The plastic shells of a robot's tower stand on their feet and need holding at the rim, sideways only. Heat makes them grow, so each holding point must let the shell move 3 mm up and down. There are eight points a robot, 2,400 a year.

At each point the shell's inner face leans 4° inward toward the top, and curves round the robot with a radius of about 205 mm. No screw may show outside. Overhead is a fixed level plate. A 6 mm shoulder screw comes down through a rubber grommet in it, 36 mm inward from the shell's face; its end is M5, 8 mm long. The grommet reaches 1.5 mm below the plate.

Someone leaning on the shell puts about 100 N on one point, inward or outward. Spilt water can reach it.

As no screw may show, the part is bonded inside the shell with 0.8 mm of elastic glue. An angle bent from one strip serves both faces: a level leg for the screw and a leg down the shell for the glue. The bend is 4° off square, so the glue line stays even down the leg. Across the flat strip it does not: the shell's curve takes up 0.25 mm at the strip's edges. A gap of 0.3 mm would leave only about 0.04 mm of glue there, so the gap is 0.8 mm in the middle (`BRACKET_BOND`), which leaves about 0.5 mm at the edges.

The level leg lies 5 mm below the plate. The grommet takes 1.5 mm of that, which leaves 3.5 mm for the 3 mm of upward movement.

The strip is stainless 304, 5 mm thick and 20 mm wide, so the M5 thread is cut straight into it with six turns and no nut is needed. The glued leg is 50 mm long, of which about 40 mm lie flat beyond the bend. 100 N at the grommet, some 37 mm above the middle of the bond, would give about 0.8 MPa at its edge if the glue were even. The thinner glue at the strip's edges draws load to itself and sees about 1 MPa, a load for elastic glue to take. With a gap of 0.3 mm it would see about 3 MPa, which can tear an elastic glue.

The blank is laser-cut, bent once and tapped. One shape fits all eight places.

The part in CadQuery (millimetres):

```python
"""Rim bracket, drawn where it stands in the robot: z is the height above the floor, and y runs inward from the robot's widest outline. The shell's inner face lies at y = 67 beside the level leg, and the plate's underside at z = 1061."""

import math
import cadquery as cq


def sin(degrees):
    return math.sin(math.radians(degrees))


def cos(degrees):
    return math.cos(math.radians(degrees))


def tan(degrees):
    return math.tan(math.radians(degrees))


LEAN = 4
FOOT_INSET = 6.5
SKIN, WALL = 5, 4  # of the tower, of the other formed pieces
FOOT_Z = 263
RIM_Z = 1065


def tower_inset(z):
    return FOOT_INSET + (z - FOOT_Z) * tan(LEAN)


BRACKET = 5
BRACKET_WIDTH = 20
BRACKET_LEG = 50
BRACKET_BOND = 0.8  # in the middle of the strip; the shell's curve leaves about 0.5 at its edges
RIM_SCREW_INSET = 103
RIM_FLOAT = 5
DECK_UNDERSIDE = RIM_Z - WALL


def angle_section(plane, corner, first, second, thick, lean=0):
    """The section of a bend with an inner radius of one thickness. corner is its outer corner; the legs run first along x and second along y, leaning toward +x."""
    corner = cq.Vector(*corner)
    a = cq.Vector(math.copysign(1, first), 0)
    b = cq.Vector(sin(lean), math.copysign(cos(lean), second))
    centre = corner + (a + b) * (2 * thick / cos(lean))
    ends = [corner + a * abs(first), corner + b * abs(second)]
    # across each leg, from its outer face to its inner
    across = [(b - a * a.dot(b)).normalized(), (a - b * a.dot(b)).normalized()]
    inner = [ends[0] + across[0] * thick, ends[1] + across[1] * thick]
    outer_bend = [centre - n * (2 * thick) for n in across]
    inner_bend = [centre - n * thick for n in across]
    return (
        plane.moveTo(ends[0].x, ends[0].y)
        .lineTo(outer_bend[0].x, outer_bend[0].y)
        .tangentArcPoint((outer_bend[1].x, outer_bend[1].y), relative=False)
        .lineTo(ends[1].x, ends[1].y)
        .lineTo(inner[1].x, inner[1].y)
        .lineTo(inner_bend[1].x, inner_bend[1].y)
        .tangentArcPoint((inner_bend[0].x, inner_bend[0].y), relative=False)
        .lineTo(inner[0].x, inner[0].y)
        .close()
    )


def shell_bracket(inset, z, lean, leg, screw_inset, thick=BRACKET):
    """One leg is bonded inside a shell, whose inner face lies at this inset; the other is level."""
    corner = inset + BRACKET_BOND
    side = cq.Workplane("YZ").workplane(offset=-BRACKET_WIDTH / 2)
    bracket = angle_section(
        side, (corner, z), screw_inset + 10 - corner, leg, thick, math.copysign(lean, leg)
    ).extrude(BRACKET_WIDTH)
    screw_hole = (
        cq.Workplane("XY", origin=(0, screw_inset, z - thick - 1))
        .circle(5 / 2)
        .extrude(2 * (thick + 1))
    )
    return bracket.cut(screw_hole)


top = DECK_UNDERSIDE - RIM_FLOAT

result = shell_bracket(tower_inset(top) + SKIN, top, LEAN, -BRACKET_LEG, RIM_SCREW_INSET)
```
